When a bait boat lays a rig, the fishing line leaves a notch in the hopper's shut door, 31 mm to starboard of the centre line, and trails away aft under the flat roof of the stern tunnel. Something on that ASA roof must keep the line on its course past the rudder, then let it sink out by itself once the door has dropped.

The door's aft edge is 61 mm from the stern and the tunnel ends 15 mm from it. The rudder swings up to 20 mm off the centre line, and a hinge stands 41 mm off it. The roof is 54 mm above the ground. The line pulls lightly aft, may carry weed, and must not be nicked. We need 300 a year, for use under water.

The line has to fall out unaided, so a closed eye is ruled out. I use a block with a lengthwise groove that is open downward all along.

The groove is 8 mm wide, so that a line with some weed can still drop, and it has a round top. All its edges are rounded to 1.5 mm to spare the line. The block is 40 mm long, 16 mm wide and 13 mm high. Centred on the line's course, it reaches from 23 to 39 mm off the centre line, between rudder and hinge. The walls are 4 mm thick and 2.4 mm remains over the groove. Both lower ends are rounded to 8 mm.

It is printed solid in ASA, which bonds to the roof of the same plastic. Printed with its flat bonding face down, it needs no support.

CAD program (CadQuery, mm):

```python
"""Fairlead. Bonded under the tunnel's roof, which is z = 0; x = 0 is the block's middle, 40 mm from the stern, and y = 0 is the line's course. It leads the line from the door's notch past the rudder, and lets it sink out after the drop."""

import cadquery as cq

FAIRLEAD_X, FAIRLEAD_W, FAIRLEAD_H, FAIRLEAD_R = (20, 60), 16, 13, 8
GROOVE_W, GROOVE_ROOF, GROOVE_EDGE = 8, 2.4, 1.5  # for the line, open downward

length = FAIRLEAD_X[1] - FAIRLEAD_X[0]
groove = (
    cq.Workplane("YZ")
    .center(0, -GROOVE_ROOF - FAIRLEAD_H)
    .slot2D(2 * FAIRLEAD_H, GROOVE_W, 90)
    .extrude(length, both=True)
)
fairlead = (
    cq.Workplane("XY", origin=(0, 0, -FAIRLEAD_H))
    .box(length, FAIRLEAD_W, FAIRLEAD_H, centered=(True, True, False))
    .edges("|Y and <Z")
    .fillet(FAIRLEAD_R)
    .cut(groove)
)

# the groove's whole rim, without the long edges where its walls meet its roof
rim = cq.selectors.BoxSelector(
    (-length, -GROOVE_W / 2 - 0.5, -2 * FAIRLEAD_H),
    (length, GROOVE_W / 2 + 0.5, 1),
    boundingbox=True,
)
result = (
    fairlead.edges(rim)
    .filter(lambda e: e.Length() < length - 1)
    .fillet(GROOVE_EDGE)
)
```
